A belt drive turns the head of a gripper. This part hangs the drive's motor under the main housing and encloses the lower pulley. Heights are from the motor's axis, stations from the front face, in mm.

- The housing's underside is at +29, with M3 threads at ±9, stations 4 and 23.5, and 3 mm dowel holes at ±16, station 23.5.
- The belt is 9 wide at station 12.75 and 30.4 across; it goes up into the housing.
- NEMA 23 motor, face at station 32.5: pilot 38.1, 5 mm holes on 47.14 square. It enters with its 27.9 pulley on, and must shift 0.4 up and down to tension the belt.
- A front cover takes M3 at ±21.5, heights −23.5 and +6.5.
- A strap on either side takes M5 at +7 and −21, a 4 mm dowel at −7, station 13.5.
- Loads: 1.2 kg motor, 105 N belt pull, 1.5 N m.
- Dry indoor air. Make 500 a year.

The motor has to slide under load and then stay put, so its pilot sits in an oblong seat: 38.2 mm wide and 0.8 mm longer upright. The M4 threads go 6.5 mm deep, and the motor's 5 mm holes give the play.

The case is milled from 6061, since a die would not pay at this volume. A pocket 34 mm wide, open to the front, clears the belt by 1.8 mm a side. It leaves 9 mm side walls, deep enough for the strap's M5 holes.

The roof is 8.5 mm thick. The four housing screws bear on it from inside the pocket, and a straight key has to reach them from below. So 6 mm holes through the underside, in line with the screws, let in both screw and key; their chamfered mouths take plugs. Dowels pressed into the roof fix the case to the housing before the screws are tightened.

The model, in CadQuery:

```python
"""Transmission case."""

from math import cos, radians, sin, tan
import cadquery as cq

TURN_HEIGHT = 29
PITCH = {1.6: 0.35, 2: 0.4, 2.5: 0.45, 3: 0.5, 4: 0.7, 5: 0.8}
CLEAR = {1.6: 1.8, 2.5: 2.7, 3: 3.4}
DRILL_POINT = 140
TAP_RUNOUT = 2  # pitches of drilled hole under a thread
REAM_RUNOUT = 0.6
MOUTH = 0.2
EDGE = 0.3
FLANGE_T = 5.5
MOUNT_THREAD, MOUNT_DOWEL, MOUNT_DOWEL_DEPTH = 5, 4, 5
MAIN_BEARING = (20, 32, 7)  # 6804
BEARING_FLANGE_T = 1.5
FRONT_BEARING_Z, SPACER_T, PULLEY_W = -BEARING_FLANGE_T, 2, 10.5
PULLEY_Z = FRONT_BEARING_Z + MAIN_BEARING[2] + SPACER_T
BELT_Z = PULLEY_Z + PULLEY_W / 2
WINDOW_W = 34
WINDOW_L = 12
WINDOW_R = 3.2
CASE_SCREWS = [(x, z) for x in (-9, 9) for z in (4, 23.5)]
CASE_DOWELS = [(x, 23.5) for x in (-16, 16)]
DOWEL = (3, 8)
DOWEL_PRESS = 2.98
DOWEL_DEPTH = DOWEL[1] / 2
CASE_W, CASE_H, CASE_CORNER, CASE_ROUND, CASE_L = 52, 2 * TURN_HEIGHT, 4, 3, 32.5
CASE_FLANGE_Z = CASE_L - FLANGE_T
CASE_FLANGE_R, CASE_FILLET = 2, 1
POCKET_ROOF, POCKET_FLOOR, POCKET_R, POCKET_DEPTH = 20.5, -19.5, 5.5, 28
TENSION = 0.4  # the turning motor slides this far each way
HOLE_PLUG = (6, 5)
SIDE_HOLE_Y, SIDE_HOLE_Z, SIDE_HOLE_PITCH, SIDE_THREAD_DEPTH = -7, 13.5, 28, 6
TURN_THREAD_DEPTH = 6.5
COVER_SCREWS = [(x, y) for x in (-21.5, 21.5) for y in (-23.5, 6.5)]
COVER_THREAD_DEPTH = 7
TURN_W, TURN_PITCH, TURN_PILOT = 57, 47.14, 38.1  # NEMA 23: 5 mm holes on a 47.14 square, pilot 38.1


def turned(*points):
    """A solid of revolution about Z, from (diameter, z) corners."""
    return (
        cq.Workplane("XZ")
        .polyline([(d / 2, z) for d, z in points])
        .close()
        .revolve(360, (0, 0), (0, 1))
    )


def drill_tip(d):
    return d / 2 / tan(radians(DRILL_POINT / 2))


def ream_drill(d):
    return round(d - 0.2, 1)


def blind_hole(d, depth, core, core_depth):
    return turned(
        (0, 0), (d + 2 * MOUTH, 0), (d, -MOUTH), (d, -depth),
        (core, -depth), (core, -core_depth), (0, -core_depth - drill_tip(core)),
    )


def tapped(d, depth):
    """The room of a tapped hole that goes down from z = 0."""
    return blind_hole(d, depth, d - PITCH[d], depth + TAP_RUNOUT * PITCH[d])


def reamed(d, depth):
    return blind_hole(d, depth, ream_drill(d), depth + REAM_RUNOUT)


def side_plane(angle, distance):
    """A side face that looks along angle (0 is +X); its y is the piece's Z."""
    c, s = cos(radians(angle)), sin(radians(angle))
    return cq.Workplane(cq.Plane((distance * c, distance * s, 0), (-s, c, 0), (c, s, 0)))


def holes_at(plane, points, hole):
    """Copies of a hole's room at points of a workplane."""
    return plane.pushPoints(points).eachpoint(lambda loc: hole.val().moved(loc), True)


flange = cq.Workplane("XY", origin=(0, 0, CASE_FLANGE_Z)).rect(2 * CASE_W, 2 * CASE_H).extrude(FLANGE_T)
envelope = cq.Workplane("XY").rect(TURN_W, CASE_H).extrude(CASE_L).edges("|Z").fillet(CASE_FLANGE_R)
flange_root = cq.selectors.BoxSelector(
    (-CASE_W / 2 - 1, -CASE_H / 2 - 1, CASE_FLANGE_Z - 0.1),
    (CASE_W / 2 + 1, CASE_H / 2 + 1, CASE_FLANGE_Z + 0.1),
)
part = (
    cq.Workplane("XY")
    .rect(CASE_W, CASE_H)
    .extrude(CASE_FLANGE_Z)
    .edges("|Z")
    .chamfer(CASE_CORNER)
    .edges("|Z")
    .edges(">Y")
    .fillet(CASE_ROUND)
    .union(flange)
    .edges(flange_root)
    .fillet(CASE_FILLET)
    .intersect(envelope)
)

# Pulley pocket, belt window and oblong NEMA 23 pilot seat
pocket = (
    cq.Workplane("XY", origin=(0, (POCKET_ROOF + POCKET_FLOOR) / 2, 0))
    .rect(WINDOW_W, POCKET_ROOF - POCKET_FLOOR)
    .extrude(POCKET_DEPTH)
    .edges("|Z")
    .fillet(POCKET_R)
)
pilot_seat = (
    cq.Workplane("XY", origin=(0, 0, POCKET_DEPTH))
    .slot2D(2 * TENSION + TURN_PILOT + 0.1, TURN_PILOT + 0.1, 90)
    .extrude(CASE_L)
)
part = part.cut(pocket).cut(pilot_seat)
rims = part.faces("<Z").val().outerWire().Edges() + part.faces(">Z").val().Edges()
part = part.newObject(rims).chamfer(EDGE)

top = side_plane(90, CASE_H / 2)
window = (
    top.center(0, BELT_Z)
    .rect(WINDOW_W, WINDOW_L)
    .extrude(POCKET_ROOF - POCKET_R - CASE_H / 2 - 1)
    .edges("|Y")
    .fillet(WINDOW_R)
)
part = part.cut(window)
part = part.cut(top.pushPoints(CASE_SCREWS).circle(CLEAR[3] / 2).extrude(-CASE_H / 2))
part = part.cut(
    side_plane(270, CASE_H / 2).pushPoints(CASE_SCREWS).circle(HOLE_PLUG[0] / 2).extrude(-CASE_H / 2)
)
plug_mouths = [e for w in part.faces("<Y").val().innerWires() for e in w.Edges()]
part = part.newObject(plug_mouths).chamfer(EDGE)

part = part.cut(holes_at(top, CASE_DOWELS, reamed(DOWEL_PRESS, DOWEL_DEPTH)))
for angle, y in ((0, SIDE_HOLE_Y), (180, -SIDE_HOLE_Y)):
    side = side_plane(angle, CASE_W / 2)
    threads = [(y + dy, SIDE_HOLE_Z) for dy in (-SIDE_HOLE_PITCH / 2, SIDE_HOLE_PITCH / 2)]
    part = part.cut(holes_at(side, [(y, SIDE_HOLE_Z)], reamed(MOUNT_DOWEL, MOUNT_DOWEL_DEPTH)))
    part = part.cut(holes_at(side, threads, tapped(MOUNT_THREAD, SIDE_THREAD_DEPTH)))

cover_hole = tapped(3, COVER_THREAD_DEPTH).rotate((0, 0, 0), (1, 0, 0), 180)
part = part.cut(holes_at(cq.Workplane("XY"), COVER_SCREWS, cover_hole))
turn_screws = [(x, y) for x in (-TURN_PITCH / 2, TURN_PITCH / 2) for y in (-TURN_PITCH / 2, TURN_PITCH / 2)]
part = part.cut(
    holes_at(cq.Workplane("XY", origin=(0, 0, CASE_L)), turn_screws, tapped(4, TURN_THREAD_DEPTH))
)

result = part
```
